Charging a robot at its dock goes through two sprung metal blocks at its tail, one for each pole. Each passes 12 A at 48 V and meets a flat bar on the dock. We need 400 a year.

The block slides in a plastic slot of 44.4 × 10.4 mm with 2.2 mm corner radii. Take the block's back, in its rest position, as zero. The robot's wall ends at 6 mm. At rest the block must stand 16 mm beyond the wall, and it must give way until it is flush.

Two springs of 8.6 mm diameter press on the back, 12 mm either side of the middle, with 7 N together at rest. Through each runs an M4 screw with a 30 mm spacer, which limits the way out and carries the cable's lug. The screws reach 9 mm into the block. The robot may arrive slightly askew, thousands of times.

The light spring force allows little contact pressure, so the surface must stay clean and conduct well. I mill the block from C360 brass, which cuts easily, and coat it with nickel and then 0.5 µm of gold against tarnish.

Standing 16 mm beyond a wall that ends at 6 mm makes the block 22 mm deep. When it is pushed in by 16 mm, its face is flush. In plan it is 44 × 10 mm with 2 mm corners, so it slides with 0.2 mm of play on each side. The 10 mm height also gives the 8.6 mm springs a full seat.

Two M4 threads in the back, 24 mm apart and 11 mm deep, take the screws with room to spare and end well short of the face. The current enters through the screws and their spacers, so no cable has to be soldered to the block. A 1.5 mm chamfer round the front lets it ride onto the dock's bar when the robot comes in askew.

The model, in CadQuery:

```python
"""Contact."""

import cadquery as cq

contact_w = 44
contact_h = 10
contact_out = 16
contact_lead = 1.5
contact_seat = 6
contact_holes = 24
contact_thread_l = 11
PITCH = {2.5: 0.45, 3: 0.5, 4: 0.7, 5: 0.8, 6: 1, 10: 1.5}


def pair(dx, dy, x=0, y=0):
    return [(x + i * dx / 2, y + i * dy / 2) for i in (-1, 1)]


def blind_threads(body, face, points, d, depth):
    """Threaded holes that go into the piece from face, each with its core hole running on below the thread."""
    return (
        body.faces(face)
        .workplane(origin=(0, 0, 0))
        .pushPoints(points)
        .hole(d, depth)
        .faces(face)
        .workplane(origin=(0, 0, 0))
        .pushPoints(points)
        .hole(d - PITCH[d], depth + 3 * PITCH[d])
    )


contact = (
    cq.Workplane("XY")
    .box(contact_w, contact_h, contact_seat + contact_out, centered=(True, True, False))
    .edges("|Z")
    .fillet(2)
    .faces(">Z")
    .edges()
    .chamfer(contact_lead)
)
contact = blind_threads(contact, "<Z", pair(contact_holes, 0), 4, contact_thread_l)

result = contact
```
